The moving jaw of a spectacle clip reaches behind the wearer's lenses and presses two soft tips forward, with up to 1.8 N each. In mm from the centre of its pivot axis (x sideways, y rearward, z up), it turns by 24° in two fixed seats of 1.5 diameter at x ±6.6 to ±8.8, and ends inside the tips, bored 1.05 and 6 deep, at x ±13.1, y 1.3, z -21.2; on the way it must pass behind the spectacles' rim, which stands proud of the lens. A nylon thumb piece is moulded round its middle, within x ±6.4, and must pass on 90 N mm without slipping; use is indoors, and 100,000 jaws are needed a year.

Slender and stiff together means steel: a 1.3 mm wire of 301 spring stainless, bent on a CNC former and painted before the thumb piece is moulded on. Taken as a straight cantilever, each prong bends only about 0.2 mm under its load. The wire leaves 0.1 mm all round in its seats, which also takes the paint.

One wire makes both prongs and the pivot, so they turn as one. Its middle rises in a U, 9.2 mm wide at the top, 12 at the feet and 3.25 high. Through that arm 90 N mm becomes 28 N on the resin; a straight round bar would turn inside it.

Outside the seats the wire runs back to a bend 6.2 mm behind the pivot, over the rim, and then forward to the tips. Bends have centreline radii of 1.5 to 3.5 mm, all over one diameter. A ring 1.6 mm wide on each end keeps its tip on.

The part in CadQuery (millimetres):

```python
"""Lever wire. The centre of its pivot axis lies at PIVOT, not at the origin; the axes point as in the brief."""

import math

import cadquery as cq

PARTING_Y = 3.85
PRONG_X = 13.1
PIVOT = cq.Vector(0, 5.8, 1)
LEVER_D = 1.3
LEVER_HALF, LEVER_BEND_R = 15.7, 2
BOW, BOW_R = cq.Vector(LEVER_HALF, 13, -3.6), 3.5
KNEE, KNEE_R = cq.Vector(13.9, 8, -13.8), 3
LEVER_END_Z = -20.2
U_FOOT, U_HALF, U_HEIGHT, U_R = 6, 4.6, 3.25, 1.5  # the U that keys the wire in the tab
TAB_SLOPE = 31
FRONT_TIP_T = 4.2  # thickness of the fixed jaw's soft tips, which this jaw's tips meet when shut
REAR_TIP_D = 2.3
BARB, BARB_LENGTH = 0.3, 0.6  # each prong ends in a ring so much thicker, over which its tip is stretched
LEVER_END = cq.Vector(PRONG_X, PARTING_Y + (FRONT_TIP_T + REAR_TIP_D) / 2, LEVER_END_Z)
TAB_PLACE = cq.Location(PIVOT.toTuple(), (90 - TAB_SLOPE, 0, 0))


def other_side(p):
    return cq.Vector(-p.x, p.y, p.z)


def both_sides(corners, radii):
    """A wire's corners and bend radii from end to end, out of those from its middle outward."""
    return [other_side(p) for p in corners[::-1]] + corners, radii[::-1] + radii


def lever_wire():
    u_top = cq.Vector((TAB_PLACE * cq.Location((U_HALF, U_HEIGHT, 0))).toTuple()[0])
    return both_sides([u_top, PIVOT + cq.Vector(U_FOOT, 0, 0), PIVOT + cq.Vector(LEVER_HALF, 0, 0),
                       BOW, KNEE, LEVER_END],
                      [U_R, U_R, LEVER_BEND_R, BOW_R, KNEE_R])


def bent_path(corners, radii):
    """Straight runs between the corners, joined by tangent arcs."""
    edges = []
    start = corners[0]
    for before, corner, after, r in zip(corners, corners[1:], corners[2:], radii):
        a, b = (before - corner).normalized(), (after - corner).normalized()
        half_angle = a.getAngle(b) / 2
        setback = r / math.tan(half_angle)
        arc_start, arc_end = corner + a * setback, corner + b * setback
        arc_mid = corner + (a + b).normalized() * (r / math.sin(half_angle) - r)
        edges.append(cq.Edge.makeLine(start, arc_start))
        edges.append(cq.Edge.makeThreePointArc(arc_start, arc_mid, arc_end))
        start = arc_end
    edges.append(cq.Edge.makeLine(start, corners[-1]))
    return cq.Wire.assembleEdges(edges)


corners, radii = lever_wire()
wire = (
    cq.Workplane(cq.Plane(origin=corners[0], normal=corners[1] - corners[0]))
    .circle(LEVER_D / 2)
    .sweep(cq.Workplane(obj=bent_path(corners, radii)), transition="transformed")
)
barb = (
    cq.Workplane(cq.Plane(origin=LEVER_END, normal=KNEE - LEVER_END))
    .circle((LEVER_D + BARB) / 2)
    .extrude(BARB_LENGTH)
)

result = wire.union(barb).union(barb.mirror("YZ"))
```
